Design the shaft that carries a torque motor's rotor in a rotary table, in the dry, 200 a year. Lengths run back from the rear face of the main bearing's inner ring, 60 to 68 mm across, which the shaft must clamp. The spindle ends 0.3 mm before that face, with a 28 mm socket, eight M5 threads on 44 mm and a 5 mm dowel between two of them.

The rotor ring, 56 mm bore, 74 outside and 56 long, starts at 22 mm and has eight holes for M4 on 65 mm. A 25 x 47 x 12 mm ball bearing starts at 85 mm. The brake's hub, 20 mm bore with a 6 mm key, lies from 97 to 122 mm, and the encoder's hub from there to 136 mm; an M8 screw clamps all three with 12.5 kN. The motor gives 33.8 N m, the brake 9, and the tail bearing may push with 270 N. The air gap is 0.5 mm.

Motor torque leaves at the front, so the strength goes there. A 74 mm flange takes the rotor, and its 68 mm land presses on the bearing ring. To pass 33.8 N m by friction of 0.1 at 32 mm radius, the eight M5 need 10.6 kN together, 1.3 kN each. The dowel stands in a 5.2 mm hole and only sets the angle; the ground 28 mm spigot does the centring.

The tail is 30 mm thick. An 18 mm hollow, 70 mm deep from the front, saves 0.14 kg. With 270 N on a 65 mm lever it bends about 0.003 mm, little against the air gap. It steps down to 25 mm for the bearing and 20 mm for the hubs, and ends 1 mm inside the encoder's hub, so the end screw clamps the hubs and not the shaft.

It is turned from quenched and tempered 42CrMo4. Spigot, land and journals are ground in one holding, which keeps the tail on the main bearing's axis.

CAD program (FreeCAD, mm):

```python
"""Rotor shaft.

Its axis is Y, which runs back from the spigot's front face, 6 mm ahead of the bearing ring's rear face.
SHAFT_Y and the neighbours' Y values count from the front of the table's cover, 44 mm ahead of that rear face.
Only KEY_Y, the middle of the key, counts from the spigot's front face.
"""

import FreeCAD as App
import Part
from FreeCAD import Vector
from math import cos, radians, sin

FRONT = Vector(0, -1, 0)
REAR = Vector(0, 1, 0)
LEAD_IN = 0.5
PILOT_PLAY = 0.04
PITCH = {2.5: 0.45, 3: 0.5, 4: 0.7, 5: 0.8, 6: 1, 8: 1.25}  # ISO 261 coarse
TAP_DRILL = {2.5: 2.05, 3: 2.5, 4: 3.3, 5: 4.2, 6: 5, 8: 6.8}
CLEAR = {2.5: 2.9, 3: 3.4, 4: 4.5, 5: 5.5}  # ISO 273 medium
THREAD = {2.5: 6, 3: 8, 4: 9, 5: 10, 6: 12, 8: 19}  # usual depth of a blind thread
RUN_OUT = 3  # pitches drilled past a blind thread


def circle_of(count, pcd, y, first=0):
    """Evenly spaced points round the axis."""
    angles = [radians(first + 360 * k / count) for k in range(count)]
    return [Vector(pcd / 2 * cos(a), y, pcd / 2 * sin(a)) for a in angles]


def stepped(start, *steps):
    """The (radius, y) outline of diameters that each end at a y, with a lead-in on every proud corner."""
    points = []
    for k, (d, end) in enumerate(steps):
        r = d / 2
        before, after = (steps[j][0] / 2 if 0 <= j < len(steps) else r - 2 for j in (k - 1, k + 1))
        first, last = (min(LEAD_IN, max(r - other, 0)) for other in (before, after))
        points += [(r - first, start), (r, start + first), (r, end - last), (r - last, end)]
        start = end
    return list(dict.fromkeys(points))


COVER_T = 40
STATOR_L = 76
ROTOR_D = 74
ROTOR_BORE = 56
ROTOR_L = 56
ROTOR_PCD = 65
MAIN_W = 13
MAIN_INNER_LAND = 68
TAIL_BORE = 25
TAIL_W = 12
WAVE_H = 1
TAIL_FLOAT = 0.5
MAIN_Y = 31
DOWEL_DEPTH = 7
HALF_STEP = 22.5  # between the holes of a circle of eight
SHOULDER_L = 16
STATOR_Y = COVER_T + SHOULDER_L
SOCKET_D = 28
JOINT_PCD = 44
CARRIER_BOSS = 6
CARRIER_LIP = 2
CARRIER_Y = STATOR_Y + STATOR_L - CARRIER_BOSS
TAIL_Y = CARRIER_Y + CARRIER_LIP + WAVE_H
BRAKE_L = 24
BRAKE_HUB_L = BRAKE_L + 2 * TAIL_FLOAT
HUB_Y = TAIL_Y + TAIL_W + BRAKE_HUB_L
HUB_FLOOR = 14
SPIGOT_L, LAND_L, ROTOR_PILOT, SHAFT_D, KEYED_D, SHAFT_HOLLOW_D, SHAFT_HOLLOW = 6, 6, 4, 30, 20, 18, 70
SHAFT_Y = MAIN_Y + MAIN_W - SPIGOT_L
ROTOR_Y = STATOR_Y + (STATOR_L - ROTOR_L) / 2
ROTOR_SEAT, TAIL_SEAT = ROTOR_Y - SHAFT_Y, TAIL_Y - SHAFT_Y
SHAFT_L, ROTOR_THREAD = HUB_Y + HUB_FLOOR - 1 - SHAFT_Y, 11
KEY_W = 6
KEY_L = 28
KEY_SEAT = 3.5
KEY_Y = 125
JOINT_DOWEL_CLEAR = 5.2  # the dowel only clocks the shaft; the spigot, ground H6/h6, keeps the tail on the main bearing's axis
SHAFT_OUTSIDE = stepped(0, (SOCKET_D, SPIGOT_L), (MAIN_INNER_LAND, SPIGOT_L + LAND_L), (ROTOR_D, ROTOR_SEAT), (ROTOR_BORE - PILOT_PLAY, ROTOR_SEAT + ROTOR_PILOT),
                        (SHAFT_D, TAIL_SEAT), (TAIL_BORE, TAIL_SEAT + TAIL_W - 1), (KEYED_D - PILOT_PLAY, SHAFT_L))


def sunk(points, way, d, depth):
    """Round holes sunk into a face that looks that way."""
    return [Part.makeCylinder(d / 2, depth, p, -way) for p in points]


def tapped(points, way, size, depth=None):
    """Blind threads with their drilled run-out."""
    depth = depth or THREAD[size]
    return sunk(points, way, size, depth) + sunk(points, way, TAP_DRILL[size], depth + RUN_OUT * PITCH[size])


def key_seat():
    """The round-ended pocket for the key."""
    r, z = KEY_W / 2, KEYED_D / 2
    low, high = KEY_Y - KEY_L / 2 + r, KEY_Y + KEY_L / 2 - r
    a, b, c, d = Vector(r, low, z), Vector(r, high, z), Vector(-r, high, z), Vector(-r, low, z)
    outline = Part.Wire([
        Part.LineSegment(a, b).toShape(),
        Part.Arc(b, Vector(0, high + r, z), c).toShape(),
        Part.LineSegment(c, d).toShape(),
        Part.Arc(d, Vector(0, low - r, z), a).toShape(),
    ])
    return Part.Face(outline).extrude(Vector(0, 0, -KEY_SEAT))


half = [Vector(r, y, 0) for r, y in SHAFT_OUTSIDE + [(0, SHAFT_L), (0, 0)]]
shaft = Part.Face(Part.makePolygon(half + half[:1])).revolve(Vector(0, 0, 0), Vector(0, 1, 0), 360)

cuts = sunk([Vector(0, 0, 0)], FRONT, SHAFT_HOLLOW_D, SHAFT_HOLLOW)
cuts += sunk(circle_of(8, JOINT_PCD, SPIGOT_L), FRONT, CLEAR[5], ROTOR_SEAT + ROTOR_PILOT - SPIGOT_L)
cuts += sunk(circle_of(1, JOINT_PCD, SPIGOT_L, HALF_STEP), FRONT, JOINT_DOWEL_CLEAR, DOWEL_DEPTH)
cuts += tapped(circle_of(8, ROTOR_PCD, ROTOR_SEAT, HALF_STEP), REAR, 4, ROTOR_THREAD)
cuts += tapped([Vector(0, SHAFT_L, 0)], REAR, 8)
cuts.append(key_seat())
for tool in cuts:
    shaft = shaft.cut(tool)

result = shaft
Part.show(result)
```
